The suspension arms of a small tracked vehicle swing on fixed sleeves clamped between two plates. Design the sleeve.

- The plates' inner faces must be held 40 mm apart. An M10 bolt through plates and sleeve clamps them.
- Two greased bronze bushes with a 16 mm bore turn on it through up to 26 degrees. Together they are 39.4 long.
- Near each end of the bush pair, an O-ring of 15.5 bore and 2 cord keeps mud out and grease in. The sleeve is pushed in through these rings at assembly.
- Radial load: up to 2 kN, with one side's weight on a single arm.
- It works in mud and water, and is greased only at assembly.
- 1500 a year.

Bronze and rubber both rub on this surface, and water stands at its ends. A plated steel sleeve would lose its coat where the bush runs and then rust under the seal. So I choose bare stainless steel 304, turned and drilled on the bar, parted off and faced.

The length of 40 sets the plates' distance and leaves the 39.4 of bushes 0.6 of end play. The outside is 15.9, which gives 0.1 of running clearance in the 16 bore. The hole is 10.2 for the M10 bolt.

Each end tapers over 1 mm down to 15.3. That is close to the O-ring's bore, so the sleeve spreads the ring instead of cutting it. Shear is no concern: 2 kN over two sections of 117 mm² is 9 MPa.

CAD program (CadQuery, mm):

```python
"""Pivot sleeve."""

import cadquery as cq

GAP = 40
SLEEVE_D = 16
BOLT_HOLE = 10.2


def both_ends(half):
    """A profile from its half above z = 0."""
    return half + [(r, -z) for r, z in half[::-1]]


PIVOT_R = SLEEVE_D / 2 - 0.05
PIVOT_SLEEVE = both_ends([(BOLT_HOLE / 2, GAP / 2 - 0.2), (BOLT_HOLE / 2 + 0.2, GAP / 2), (PIVOT_R - 0.3, GAP / 2), (PIVOT_R, GAP / 2 - 1)])  # its ends lead into the O-rings

result = cq.Workplane("XZ").polyline(PIVOT_SLEEVE).close().revolve(360, (0, 0), (0, 1))
```
